A toy horse's saddle sits between the two body halves and hinges both wings. From the crank axis on the middle plane, with y up and z out to each side, each wing's hinge lies at y 8.8, z 4.5. The wing's root has 1.4 mm pins reaching 2.8 mm either way along the horse, and a stem 2.8 mm wide. A child must be able to push it in from the side without tools, and it mustn't fall inward past upright. The body's inner walls stand at z 5.4, with 2.9 mm holes at y 8.5, 4.5 mm fore and aft of the axis, and an opening 12.2 mm long above. A slot 3.4 mm wide in each wall lets the stem out, but the wall covers the pins, so the wings go in before the body closes. Outside the body, the wings' cams sweep past the holes from z 9.9 outward. Gear wheels of 6.76 mm radius turn below, about the crank axis. Two 0.7 mm leads must cross from front to rear. The wing puts only 0.1 mN m on its hinge. Yearly need: 100,000.

The wings weigh almost nothing, so the hinge can be plain pins in plastic seats and the saddle one ABS moulding, the same on both sides of its middle plane.

The block is 12 mm long and starts at y 7, just clear of the gear wheels. Four round lugs, 2.8 mm across, pass through the body's holes and locate it, so closing the body traps it without a screw.

Each hinge seat is 1.6 mm across and opens outward at that full width, with a little draft. A 1 mm slot above the seats carries the leads. A 1.25 mm throat would let the 1.4 mm pins click in, but it can't be moulded: the steel that shapes a seat would be 0.35 mm wider than the throat it has to leave by, and the steel in the slot and under the block would keep the lips from springing. So the pins go in without a click, and the body's wall, 0.2 mm outside them, keeps them there. Until the body closes, a finger must hold in the wing whose seat faces down.

The stem swings in a pocket 3.1 mm wide, with 0.15 mm on each side. Above y 11 the pocket is shallower, and that step stops the wing before it reaches upright. A web 2.4 mm thick is left between the two pockets, thinned to 1.2 mm where the leads' slots cross it.

CAD program (CadQuery, mm):

```python
"""Saddle."""

import math
import cadquery as cq

WALL = 1.2
DRAFT = 1
FIT_DRAFT = 0.6
PLAY = 0.2  # a hinge seat is this much over its pin
END_PLAY = 0.15
BARREL_H = 6.6
HINGE_Y, HINGE_Z, HINGE_PIN, HINGE_PIN_END = 8.8, 4.5, 1.4, 2.8
WING_STOP = 4.55  # keeps a wing from falling inward
STEM_W = 2.8
SADDLE_X, SADDLE_Y, SADDLE_WEB = 6, (7, 12.6), 1.2
SADDLE_CAP = (14.4, 3)  # top, half width
LUG_X, LUG_Y, LUG_D, LUG_END = 4.5, 8.5, 2.8, 9.4
LEAD_Y, LEAD_FLOOR = 11, 0.6
INSIDE = BARREL_H - WALL


def block(x0, x1, y0, y1, z0, z1, draft=0):
    """A block that narrows from z0 to z1 by its draft."""
    less = abs(z1 - z0) * math.tan(math.radians(draft))
    return (
        cq.Workplane("XY", origin=((x0 + x1) / 2, (y0 + y1) / 2, z0))
        .rect(x1 - x0, y1 - y0)
        .workplane(offset=z1 - z0)
        .rect(x1 - x0 - 2 * less, y1 - y0 - 2 * less)
        .loft(ruled=True)
    )


def turned(at, *steps):
    """A round feature along z through (diameter, z) steps."""
    outline = [(0, steps[0][1]), *((d / 2, z) for d, z in steps), (0, steps[-1][1])]
    return cq.Workplane("XZ", origin=(*at, 0)).polyline(outline).close().revolve(360, (0, 0), (0, 1))


def spigot(d, z0, z1, lead=0.2):
    """Steps of a long peg along the mould's pull: d at its middle, drafted, with a lead-in at z1."""
    more = abs(z1 - z0) * math.tan(math.radians(FIT_DRAFT))
    return (d + more, z0), (d - more, z1 - math.copysign(lead, z1 - z0)), (d - more - 1.2 * lead, z1)


(low, high), cheek = SADDLE_Y, STEM_W / 2 + END_PLAY
saddle = block(-SADDLE_X, SADDLE_X, low, high, 0, INSIDE - 0.1, 0.6)
cap = cq.Sketch().rect(2 * SADDLE_X - 0.2, SADDLE_CAP[0] - high + 0.6).vertices().fillet(0.9)
saddle = saddle.union(
    cq.Workplane("XY", origin=(0, (high + SADDLE_CAP[0]) / 2 - 0.3, 0))
    .placeSketch(cap)
    .extrude(SADDLE_CAP[1], taper=DRAFT)
)
for x in (-LUG_X, LUG_X):
    saddle = saddle.union(
        turned((x, LUG_Y), (LUG_D, INSIDE - 1), (LUG_D, INSIDE), *spigot(LUG_D - 0.05, INSIDE, LUG_END, 0.4)[1:])
    )

# Room for the wing's stem
saddle = saddle.cut(block(-cheek, cheek, low - 1, LEAD_Y, SADDLE_WEB, INSIDE, -0.6))
saddle = saddle.cut(block(-cheek, cheek, LEAD_Y, high + 1, WING_STOP, INSIDE))

# Seats for the wing's pins, open outward at full width so that their steel can leave
seat, reach = (HINGE_PIN + PLAY) / 2, HINGE_PIN_END + END_PLAY
saddle = saddle.cut(
    cq.Workplane("YZ", origin=(0, HINGE_Y, HINGE_Z))
    .moveTo(-seat, 0)
    .threePointArc((0, -seat), (seat, 0))
    .lineTo(seat + 0.02, 0.85)
    .lineTo(-seat - 0.02, 0.85)
    .close()
    .extrude(reach, both=True)
)

# A way for both leads
saddle = saddle.cut(block(-SADDLE_X - 1, SADDLE_X + 1, LEAD_Y - 0.5, LEAD_Y + 0.5, LEAD_FLOOR, INSIDE, -0.6))

result = saddle.mirror("XY", union=True)
```
